This part carries the oil's force to the hollow ram of an 8-tonne jack and holds the main seal. Heights are from the cylinder floor, with the jack closed.

1. Load: 78.5 kN from oil at 49.4 MPa underneath.
2. Cylinder: 45 mm bore. The part guides the ram's lower end in it.
3. Ram: its end face, 27 to 34.8 mm across, rests on this part at 26 mm. Above that face is a bore of 26 mm, 15 mm deep. The two must not separate in use.
4. Seal: a U-cup 35 x 45 x 7 mm, lips down, with a 35 x 45 x 1.5 mm backing ring above it. Both must go on without cutting.
5. Floor: the closed ram stands on it through this part. Oil ports open from 11.9 mm off the axis outwards and must stay clear. A washer 1 mm thick with a 36 mm bore lies on the floor.
6. At full lift a shoulder with a 37 mm hole stops the part.
7. Keep it light. 100,000 a year.

All the force passes through the ram's end face: 78,500 N / 379 mm² = 207 MPa. I turn the piston from C45 bar, with land, groove and spigot in one chucking so that they run true.

A 44.88 mm land, 11.5 mm long, guides in the 45 mm bore, and its wide top face meets the stop at full lift. Below it, a 35 mm groove, 9 mm wide, takes cup and backing ring with 0.5 mm to spare. The groove's lower lip is only 39.5 mm across and has a cone before it, so the cup stretches about 13% and snaps over.

The foot is a pad 22 mm across and 2 mm high. It stands inside the washer and leaves the oil ports open.

The ground spigot is 26.05 mm, a 0.05 mm press fit in the ram, and 14 mm long. A 20 mm hole, 24 mm deep from the top, saves about 59 g and leaves 16 mm of solid floor against the oil.

CAD program (FreeCAD, mm):

```python
"""Piston. The cup and its backing ring snap over the low lip; the land above them guides."""

import FreeCAD as App
import Part
from FreeCAD import Vector

BORE = 45
PISTON_H, PISTON_PAD, PISTON_SPIGOT, PISTON_HOLLOW, PISTON_TIGHT = 26, (22, 2), (26, 14), (20, 24), 0.05
PISTON_GROOVE = (35, 5.5, 9)
PISTON_LIP_D = 39.5
PISTON_PLAY = 0.12

PISTON_NOSE = [
    (PISTON_PAD[0] / 2, 0),
    (PISTON_PAD[0] / 2, PISTON_PAD[1]),
    (PISTON_GROOVE[0] / 2, PISTON_PAD[1]),
    (PISTON_LIP_D / 2, PISTON_GROOVE[1] - 0.7),
]

r, spigot = (BORE - PISTON_PLAY) / 2, (PISTON_SPIGOT[0] + PISTON_TIGHT) / 2
top, lip_z = PISTON_H + PISTON_SPIGOT[1], PISTON_GROOVE[1]
groove_r, groove_top = PISTON_GROOVE[0] / 2, PISTON_GROOVE[1] + PISTON_GROOVE[2]

profile = [
    (0, 0),
    *PISTON_NOSE,
    (PISTON_LIP_D / 2, lip_z),
    (groove_r, lip_z),
    (groove_r, groove_top),
    (r, groove_top),
    (r, PISTON_H - 0.5),
    (r - 0.5, PISTON_H),
    (spigot, PISTON_H),
    (spigot, top - 2),
    (spigot - 0.7, top),
    (0, top),
    (0, 0),
]

section = Part.Face(Part.makePolygon([Vector(x, 0, z) for x, z in profile]))
piston = section.revolve(Vector(0, 0, 0), Vector(0, 0, 1), 360)
hollow = Part.makeCylinder(PISTON_HOLLOW[0] / 2, PISTON_HOLLOW[1], Vector(0, 0, top - PISTON_HOLLOW[1]))
piston = piston.cut(hollow)

result = piston
Part.show(result)
```
